- Two hydraulic cylinders lift a rock breaker's boom from below. This piece stands between their rod eyes and carries the inner half of each one's push into the boom.
- Datum: the axis of the pin through both eyes.
- Above: a flat saddle plate, 400 long and 260 wide, its face 90 from the axis.
- On the axis: a round boss, 70 outside and 78 long, passes through this piece at its middle.
- Either side: the eyes' inner faces are 80 apart.
- Load: 134 kN in all, at 29 to 36° to the saddle's length as the boom moves.
- Weather, dust and hammering.
- Quantity: 40 a year.

The push is mostly along the saddle, so it tries to tip the lug over as well as press it upward. That calls for a long foot. I make it 370 long, which leaves 15 of saddle at each end for the weld.

It is a flat shape, laser cut from 20 mm S355. The head is 60 in radius round the boss. Hollow flanks of 110 radius spread it into the foot without a sharp corner, and the foot ends in edges 20 high.

The first whole section is just above the boss, 35 from the axis, where the lug is about 189 wide. At 36° the push gives 108 kN × 35 mm of bending, or 32 MPa, and 79 kN of direct load, or 21 MPa. The 53 MPa total leaves plenty for shock.

The hole is 70.4, which leaves 0.2 all round, so the boss drops in even when the plate is cut slightly small.

The part in FreeCAD (millimetres):

```python
"""Middle lug."""

import math

import FreeCAD as App
import Part
from FreeCAD import Vector

WELD_GAP = 0.2  # all round a boss in its cut hole, which the laser may cut 0.3 small
LUG_T = 20
SMALL_EYE = 70
BOX_T = 8
BOOM_BOTTOM_T = 15  # the boom's bottom plate, on which the saddle is welded
SADDLE_T = 10
LIFT_LUG_DROP = 107
LIFT_LUG_R = 60
LIFT_LUG_HALF = 185
LIFT_LUG_HOLLOW = (170, -45, -110)
BOTTOM_PROUD = BOOM_BOTTOM_T - BOX_T
SADDLE_RISE = LIFT_LUG_DROP - BOTTOM_PROUD


def step(point, heading, ahead, left=0):
    c, s = math.cos(math.radians(heading)), math.sin(math.radians(heading))
    return Vector(point[0] + ahead * c - left * s, point[1] + ahead * s + left * c, 0)


def bearing(a, b):
    return math.degrees(math.atan2(b[1] - a[1], b[0] - a[0]))


def radius_of(item):
    return item[2] if len(item) > 2 else 0


def straights(run):
    """The tangents between a run's corners and arcs: (start, end, heading)."""
    found = []
    for a, b in zip(run, run[1:]):
        heading = bearing(a, b) - math.degrees(math.asin((radius_of(b) - radius_of(a)) / math.dist(a[:2], b[:2])))
        found.append((step(a, heading, 0, -radius_of(a)), step(b, heading, 0, -radius_of(b)), heading))
    return found


def turn_of(item, before, after):
    """Degrees that a run turns at one of its arcs; to the left is positive."""
    return (after - before) % 360 if item[2] > 0 else -((before - after) % 360)


def run_edges(run):
    lines, edges = straights(run), []
    for k, (start, end, heading) in enumerate(lines):
        if k and radius_of(run[k]):
            _, last, before = lines[k - 1]
            middle = step(run[k], before + turn_of(run[k], before, heading) / 2, 0, -run[k][2])
            edges.append(Part.Arc(last, middle, start).toShape())
        edges.append(Part.LineSegment(start, end).toShape())
    return edges


def outline(*run):
    """The face inside a closed run."""
    edges = run_edges([*run, *run[:2]])
    return Part.Face(Part.Wire(edges[1:]))


def plate(shape, thickness, holes=()):
    """A flat piece on z = 0; holes are (centre, diameter)."""
    piece = shape.extrude(Vector(0, 0, thickness))
    for centre, diameter in holes:
        piece = piece.cut(Part.makeCylinder(diameter / 2, thickness + 2, Vector(centre[0], centre[1], -1)))
    return piece


def seat(diameter, at=(0, 0)):
    """The cut hole for a welded boss."""
    return (at, diameter + 2 * WELD_GAP)


hole = seat(SMALL_EYE)

foot, (x, y, r) = SADDLE_RISE - SADDLE_T, LIFT_LUG_HOLLOW
flank = [(x, y, r), (LIFT_LUG_HALF, foot - LUG_T), (LIFT_LUG_HALF, foot)]
shape = outline((0, 0, LIFT_LUG_R), *flank, *((-p[0], *p[1:]) for p in flank[::-1]))

result = plate(shape, LUG_T, [hole])
Part.show(result)
```
